- Joins a robot's forearm tube to the output of its roll reducer, and gives the shaft seal its track.
- Datum: the reducer's output face. The output is Ø76, stands 4 mm proud of its case and has twelve M4 threads on Ø57.
- Seal: lip Ø100, from 0 to 12 mm in front of the datum. The housing ends at 12 mm.
- Forearm tube: face at 26 mm, flange Ø138, spigot Ø90 × 4, eight 5.5 mm holes on Ø124, and a Ø5 dowel on the same circle.
- A cable sleeve, Ø27, sits on the axis and needs 8 mm of length to hold it.
- Zero mark: the housing's end has a slot 6.35 mm wide, its floor 65 mm off the axis. At the axis' zero it lies opposite the dowel, and one blade must fit into it and a like slot in the flange.
- Loads: 107 N m of torque, 258 N m of tilt; 37 rpm.
- Grease inside, workshop dust outside. 400 a year.

Everything here is round and must run true to one axis, so the flange is turned from 6061-T6 and then drilled. Bare aluminium would wear under the lip; the Ø100 track is hard anodised 25 µm and kept free of paint.

A 3 mm lip fits round the output and centres the flange. It ends 1 mm short of the case. The 8 mm web takes the twelve screws: at 107 N m each needs only 107 / (12 × 0.0285 × 0.15) = 2.1 kN of clamp. Their heads lie in a Ø68 well, below the tube's spigot.

The outer flange is 12 mm thick and starts 2 mm clear of the housing. Its M5 threads run right through, and the screws use 8 mm of them, 1.6 diameters. Tilt pulls the most loaded screw with 4 × 258 / (8 × 0.124) = 1.0 kN. A slot in the rim marks the axis' zero.

CAD program (build123d, mm):

```python
"""Roll flange."""

import math
from typing import NamedTuple
from build123d import *

LEAD_IN = 0.5
PRESS = 0.02  # by which a bearing or dowel is tight in its seat
DRILL_POINT, JIG_POINT = 140, 118
PITCH = {3: 0.5, 4: 0.7, 5: 0.8, 6: 1, 8: 1.25, 10: 1.5, 12: 1.75, 14: 2, 16: 2}
TAP_DRILL = {3: 2.5, 4: 3.3, 5: 4.2, 6: 5, 8: 6.8, 10: 8.5, 12: 10.2, 14: 12, 16: 14}
CLEAR = {3: 3.4, 4: 4.5, 5: 5.5, 6: 6.6, 8: 9, 10: 11, 14: 15.5, 16: 18}
ZERO_W, ZERO_REACH, ZERO_DEPTH, ZERO_CORNER = 6.35, 14, 4, 1.6


class Wave(NamedTuple):
    """A strain wave unit with its crossed roller bearing; z = 0 is the seat of its flange, and the output looks up."""
    flange: float
    thick: float
    circle: float
    screws: int
    screw: int
    body: float
    back: float
    output: float
    face: float
    out_circle: float
    out_screws: int
    out_screw: int
    shaft: float


WAVE_ROLL = Wave(115, 9, 102, 12, 4, 90, 27.5, 76, 21, 57, 12, 4, 35)
ROLL_SEAL = (100, 120, 12)
PLUG_PITCH = 1
ROLL_SEAT = 119
ROLL_FLANGE_D = 138
ROLL_FLANGE_X = 154
TUBE_X = 166
FOREARM_SPIGOT = (90, 4)
REAR_CIRCLE = 124
FOREARM_SCREWS = 8
SLEEVE_D = 27
FOREARM_DOWEL = (5, 16)
X, Y, Z = Vector(1, 0, 0), Vector(0, 1, 0), Vector(0, 0, 1)


def facing(out, *origin):
    """The plane through a point whose z looks along out."""
    return Plane(origin, x_dir=Y if abs(out.X) > 0.9 else X, z_dir=out)


def ring(plane, circle, count, start=0):
    """Points on a bolt circle: so many, evenly spaced, or at the angles given."""
    angles = count if isinstance(count, tuple) else [start + 360 * k / count for k in range(count)]
    return [plane.from_local_coords((circle / 2 * math.cos(math.radians(a)), circle / 2 * math.sin(math.radians(a)))) for a in angles]


def outline(*corners):
    """A face through corners (u, v), or (u, v, radius) where they are rounded."""
    with BuildSketch() as sketch:
        with BuildLine():
            Polyline(*[c[:2] for c in corners], close=True)
        make_face()
        for c in corners:
            if len(c) > 2:
                fillet(sketch.vertices().sort_by_distance((*c[:2], 0))[0], c[2])
    face = sketch.face()
    return face if face.normal_at().Z > 0 else -face


def spun(plane, *corners):
    """An outline (radius, height) revolved about the plane's z."""
    with BuildPart() as body:
        revolve(Plane.XZ * outline(*corners), Axis.Z)
    return plane * body.part


class Holes(NamedTuple):
    """Like holes, drilled against out. A tapped one is given by its thread's size and length."""
    at: list
    out: Vector
    d: float
    depth: float
    kind: str = "through"  # through, blind, reamed, reamed in a jig, tapped, tapped through or plug
    sink: tuple = ()  # a counterbore or spot face above the mouth: diameter, height

    @property
    def pitch(self):
        return PLUG_PITCH if self.kind == "plug" else PITCH[self.d]

    @property
    def drill(self):
        return self.d - PLUG_PITCH if self.kind == "plug" else TAP_DRILL[self.d] if "tapped" in self.kind else round(self.d) - (0.2 if self.d < 13 else 0.5) if "reamed" in self.kind else self.d

    @property
    def drilled(self):
        """Depth of the drill's full diameter."""
        return self.depth + (3 * self.pitch if self.kind == "tapped" else 1 if "reamed" in self.kind else 0)

    def cutter(self):
        r, core = self.d / 2, self.drill / 2
        point = core / math.tan(math.radians(DRILL_POINT / 2))
        end = [(0, -self.drilled - point), (core, -self.drilled), (core, -self.depth)] if self.kind in ("tapped", "reamed") else [(0, -self.depth - point * (self.kind == "blind"))]
        if self.kind == "reamed in a jig":
            end = [(0, -self.drilled - core / math.tan(math.radians(JIG_POINT / 2))), (core, -self.drilled), (r, -self.drilled)]
        mouth = [(self.sink[0] / 2, 0), (self.sink[0] / 2, self.sink[1]), (0, self.sink[1])] if self.sink else [(0, 0)]
        one = spun(Plane.XY, *end, (r, -self.depth), (r, 0), *mouth)
        return [facing(self.out, *p) * one for p in self.at]

    def threads(self):
        tapped = "tapped" in self.kind or self.kind == "plug"
        return [{"male": False, "d": self.d, "pitch": self.pitch, "from": list(p), "to": list(p - self.out * self.depth)} for p in self.at if tapped]

    def seats(self, grip=0):
        """Where the heads bear of screws that go into these holes through so much."""
        return [facing(self.out, *(p + self.out * grip)).location for p in self.at]


class Notch(NamedTuple):
    """A zero mark: a slot with parallel flanks, milled into a rim from its end face, down to the radius floor."""
    face: Plane
    toward: Vector
    floor: float
    length: float
    corner: float = ZERO_CORNER

    def cutter(self):
        with BuildPart() as slot:
            with BuildSketch(Plane(self.face.origin + self.toward * (self.floor + ZERO_REACH / 2), self.toward, self.face.z_dir).offset(1)):
                RectangleRounded(ZERO_REACH, ZERO_W, self.corner)
            extrude(amount=-self.length - 1)
        return [slot.part]


def cutters(cuts):
    return [solid for cut in cuts.values() for solid in cut.cutter()]


def dowel_holes(points, out, d, depth, tight=True, kind="reamed"):
    """Reamed so that a pin is pressed in, or slides in."""
    return Holes(points, out, d - PRESS if tight else d + PRESS, depth, kind)


def base_face(out, z):
    return facing(out, 0, 0, z)


ROLL_FACE_X = ROLL_SEAT + WAVE_ROLL.face
ROLL_TOP, ROLL_WEB, ROLL_LIP, ROLL_WELL = TUBE_X - ROLL_FACE_X, 8, 3, 68
ROLL_FLANGE_CUTS = {
    "output screws": Holes(ring(base_face(Z, ROLL_WEB), WAVE_ROLL.out_circle, WAVE_ROLL.out_screws), Z, CLEAR[4], ROLL_WEB),
    "tube screws": Holes(ring(base_face(Z, ROLL_TOP), REAR_CIRCLE, FOREARM_SCREWS, 22.5), Z, 5, TUBE_X - ROLL_FLANGE_X, "tapped through"),
    "tube dowel": dowel_holes(ring(base_face(Z, ROLL_TOP), REAR_CIRCLE, 1), Z, FOREARM_DOWEL[0], FOREARM_DOWEL[1] / 2),
    "zero mark": Notch(base_face(Z, ROLL_TOP), -X, ROLL_FLANGE_D / 2 - ZERO_DEPTH, TUBE_X - ROLL_FLANGE_X + 0.5),
}
ROLL_FLANGE_OUTSIDE = [(ROLL_FLANGE_D / 2 - LEAD_IN, ROLL_TOP), (ROLL_FLANGE_D / 2, ROLL_TOP - LEAD_IN), (ROLL_FLANGE_D / 2, ROLL_FLANGE_X - ROLL_FACE_X), (ROLL_SEAL[0] / 2, ROLL_FLANGE_X - ROLL_FACE_X),
                       (ROLL_SEAL[0] / 2, 2.5 - ROLL_LIP), (ROLL_SEAL[0] / 2 - 1, -ROLL_LIP)]
ROLL_FLANGE_INSIDE = [(FOREARM_SPIGOT[0] / 2 + LEAD_IN, ROLL_TOP), (FOREARM_SPIGOT[0] / 2, ROLL_TOP - LEAD_IN), (FOREARM_SPIGOT[0] / 2, ROLL_TOP - FOREARM_SPIGOT[1] - 1), (ROLL_WELL / 2, ROLL_TOP - FOREARM_SPIGOT[1] - 1),
                      (ROLL_WELL / 2, ROLL_WEB), (SLEEVE_D / 2 + LEAD_IN, ROLL_WEB), (SLEEVE_D / 2, ROLL_WEB - LEAD_IN), (SLEEVE_D / 2, 0), (WAVE_ROLL.output / 2, 0), (WAVE_ROLL.output / 2, LEAD_IN - ROLL_LIP),
                      (WAVE_ROLL.output / 2 + LEAD_IN, -ROLL_LIP)]
outside = ROLL_FLANGE_OUTSIDE
inside = ROLL_FLANGE_INSIDE
cuts = ROLL_FLANGE_CUTS

with BuildPart() as piece:
    revolve(Plane.XZ * outline(*outside, *inside[::-1]), Axis.Z)
    if cuts:
        add(cutters(cuts), mode=Mode.SUBTRACT)

result = piece.part
```
